Inside the latch side of an oven door, something has to carry the inner sheet and stiffen the outer shell.

Datum: the shell's inner front face, the inner face of its latch-side edge, and mid-height. The shell's edge is 52 deep and 1,383 high inside. Three M5 shoulder screws hold the inner sheet at 51.5 from the edge, at heights 0 and ±600, with a 20 mm wide silicone strip under them. They seat level with the shell's rear rim. Half the sheet's and pane's weight hangs here, about 70 N, and the door gasket presses with some 200 N.

A 20 mm door magnet dips in 23.5 from the edge, 561 up, and shifts a little with heat. An 8 mm latch pad on the front face covers 1.5 to 64 from the edge. Insulation fills the door toward the window. 400 doors a year.

A Z section does both jobs. Welded in, it closes the door's side to a box, which is far stiffer than the open shell, so 1 mm of 304 is enough. It is laser cut and folded.

The web stands 64.5 mm from the shell's edge, just past the latch pad. The front flange, 15 mm wide, turns away from the pad toward the window and lies flat on the shell for its welds. The rear flange, 65.5 mm wide, runs the other way to the shell's edge and ends level with its rim. That gives the silicone strip a flat seat.

Three 6.4 mm holes in this flange take clinch nuts for the M5 screws, since nobody can hold a nut inside the box. The magnet gets a 28 mm hole, 4 mm clear all round for its movement. The stile is 1,350 mm long, so it drops into the shell easily.

The part in FreeCAD (millimetres):

```python
"""Door stile.

x runs back from the shell's outer front face, 1.5 in front of the brief's datum;
y runs from the web's latch side toward the shell's edge, whose inner face is at 64.5;
z runs up from mid-height.
"""

import math

import FreeCAD as App
import Part
from FreeCAD import Vector

SKIN = 1
SHEET = 1.5
DOOR_T = 58
DOOR_EDGE = 375
DOOR_Z = -1
BREAK_T = 3
STILE_Y = (-471, 309)
STILE_H = 1350
SHELL_T = DOOR_T - SHEET - BREAK_T
LINER_Y = (-488, 322)
LINER_Z = (-600, 0, 600)
REED_D = 20
SENSOR = (350, 560)
CLINCH5 = 6.4


def holes(x, d, points, reach=6):
    return [
        Part.makeCylinder(d / 2, 2 * reach, Vector(x - reach, y, z), Vector(1, 0, 0))
        for y, z in points
    ]


def line(start, end):
    return Part.LineSegment(start, end).toShape()


def bend(start, end, centre):
    """Quarter arc from start to end."""
    middle = centre + (start + end - centre * 2) * (1 / math.sqrt(2))
    return Part.Arc(start, middle, end).toShape()


width = DOOR_EDGE - STILE_Y[1]
screw = LINER_Y[1] - STILE_Y[1]
magnet = (SENSOR[0] - STILE_Y[1], SENSOR[1] - DOOR_Z)

b = 2 * SKIN  # outer bend radius
front, rear = -15, width - SHEET  # flange tips

bottom = -STILE_H / 2
front_centre = Vector(SHEET + b, -b, bottom)
rear_centre = Vector(SHELL_T - b, SKIN, bottom)

p = [
    Vector(x, y, bottom)
    for x, y in (
        (SHEET, front),
        (SHEET, -b),
        (SHEET + b, 0),
        (SHELL_T - b, 0),
        (SHELL_T - SKIN, SKIN),
        (SHELL_T - SKIN, rear),
        (SHELL_T, rear),
        (SHELL_T, SKIN),
        (SHELL_T - b, -SKIN),
        (SHEET + b, -SKIN),
        (SHEET + SKIN, -b),
        (SHEET + SKIN, front),
    )
]
profile = Part.Wire([
    line(p[0], p[1]),
    bend(p[1], p[2], front_centre),
    line(p[2], p[3]),
    bend(p[3], p[4], rear_centre),
    line(p[4], p[5]),
    line(p[5], p[6]),
    line(p[6], p[7]),
    bend(p[7], p[8], rear_centre),
    line(p[8], p[9]),
    bend(p[9], p[10], front_centre),
    line(p[10], p[11]),
    line(p[11], p[0]),
])
stile = Part.Face(profile).extrude(Vector(0, 0, STILE_H))

result = stile.cut(
    holes(SHELL_T, CLINCH5, [(screw, z) for z in LINER_Z])
    + holes(SHELL_T, REED_D + 8, [magnet])
)
Part.show(result)
```
